On the inside of each sliding glass door of a laboratory balance, a knob clamps the outer handle through the pane and stops the door when it opens. The pane is 3 mm thick with a 6 mm hole; take the hole's axis and the inner glass face as datum. The handle holds an M3 insert, 4 mm across and 4 mm long, flush with the outer glass face, and the insert must not be drawn out of its plastic by tightening. At the side doors a fixed lip 128 mm behind the axis, standing 1 to 3 mm off the glass, meets the knob; the door, 0.33 kg and pushed with up to 3 N, should open by at least 110 mm. A post 14.5 mm ahead of the axis limits the room. Users undo it by hand to remove a door. Yearly need: 9,000, three per balance.

Fingers must turn it, yet it needs a steel thread, so the knob is ABS moulded over the head of an M3 × 10 hexagon bolt. The hexagon is buried in the plastic and can't spin, with 2.5 mm of material over it.

The body is 11 mm across and 7 mm high, widest at the glass, where the lip strikes. That gives a side door 128 - 5.5 = 122.5 mm of travel. Its face bears on a ring 2.5 mm wide round the hole, so plastic, not metal, presses on the glass.

A spigot of 5.8 mm fills the 6 mm hole and keeps the bolt off the glass edge. It is 2.7 mm long, so in a 3 mm pane it ends 0.3 mm short of the insert. If tightening starts to draw the insert out, it lands on the spigot. About 4.8 mm of thread stands beyond it, enough for the whole insert.

A thin pane sets the spigot's length. Float glass of 3 mm may measure 2.8 mm; a spigot of 2.95 mm, which just clears the insert in a 3 mm pane, would land on it there while the knob's face is still 0.15 mm off the glass, and the handle wouldn't be clamped. At 2.7 mm it ends 0.1 mm short of the insert in a 2.8 mm pane and 0.5 mm short in a 3.2 mm one, where an insert that is drawn down to it still has 3.5 of its 4 mm in the plastic.

The part in CadQuery (millimetres):

```python
"""Knob. Its spigot lines the hole in the glass and backs the handle's insert; z = 0 lies on the glass."""

import math

import cadquery as cq

GLASS = 3
SPIGOT_GAP = 0.3  # to the insert; 0.1 is left in a pane of 2.8, which float glass of 3 may measure
HANDLE_HOLE = 6
KNOB_D = 11


def turned(profile):
    """A closed (r, z) profile revolved about z."""
    return cq.Workplane("XZ").polyline(profile).close().revolve(360, (0, 0, 0), (0, 1, 0))


def make_hexagon(flats, height, bore=0, stud=(0, 0)):
    """A nut, spacer or bolt head on z = 0, with its stud below."""
    part = cq.Workplane("XY").polygon(6, flats / math.cos(math.pi / 6)).extrude(height)
    if bore:
        part = part.cut(cq.Workplane("XY").circle(bore / 2).extrude(height))
    if stud[0]:
        part = part.union(cq.Workplane("XY").circle(stud[0] / 2).extrude(-stud[1]))
    return part


KNOB_BOLT = cq.Location((0, 0, -2.5), (180, 0, 0))


def make_knob_bolt():
    return cq.Workplane(obj=make_hexagon(5.5, 2, stud=(3, 10)).val().moved(KNOB_BOLT))


r, spigot = KNOB_D / 2, HANDLE_HOLE / 2 - 0.1
knob = turned(
    [(0, -7), (r - 0.8, -7), (r - 0.15, -6.3), (r, 0), (spigot, 0), (spigot - 0.05, GLASS - SPIGOT_GAP), (0, GLASS - SPIGOT_GAP)]
).cut(make_knob_bolt())

result = knob
```
